Needed: the cross members under the floor of a raised work platform.

- They fit between two side members of 80 mm tall tube, whose inner faces are 1,814 mm apart. Top and bottom are flush with these.
- A 3 mm steel floor is welded on top. Neighbouring cross members are up to 450 mm away.
- Each must carry the platform's full 500 kg at mid-length without a sag that people notice.
- The middle one also takes up to 10 kN along its length, 46 mm below its centre line, from the drive that moves the platform.
- The platform is lifted 5.3 m, to 7.3 m above the ground, so weight counts.
- 140 a year.

With 500 kg at the middle of 1,814 mm, the bending moment is 4,905 x 1.814 / 4 = 2.2 kN m. The height is fixed at 80 mm by the side members, which leaves width and wall to choose.

Rectangular tube 40 x 80 x 3 in S355 has a section modulus of about 13,100 mm3, so the stress is 170 MPa against a yield of 355. The sag is about 5.6 mm, even before the floor plate helps. The 10 kN along the middle one adds some 15 MPa directly and, being off centre, up to 35 MPa in bending.

A closed tube also resists twisting when someone stands beside it, which an open channel of the same weight would not. Making it takes two square saw cuts at 1,814 mm. The ends are closed by the side members they are welded to, so they need no caps or deburring.

The model, in CadQuery:

```python
"""Deck joist."""

import cadquery as cq

JOIST_TUBE = (40, 80, 3)
WIDTH = 1900
TOE_T = 3
DECK_Y = WIDTH / 2 - TOE_T

JOIST_L = 2 * (DECK_Y - JOIST_TUBE[0])

width, height, wall = JOIST_TUBE
section = (
    cq.Sketch()
    .rect(width, height)
    .vertices()
    .fillet(2 * wall)
    .reset()
    .face(cq.Sketch().rect(width - 2 * wall, height - 2 * wall).vertices().fillet(wall), mode="s")
)

result = cq.Workplane("YZ").placeSketch(section).extrude(JOIST_L / 2, both=True)
```
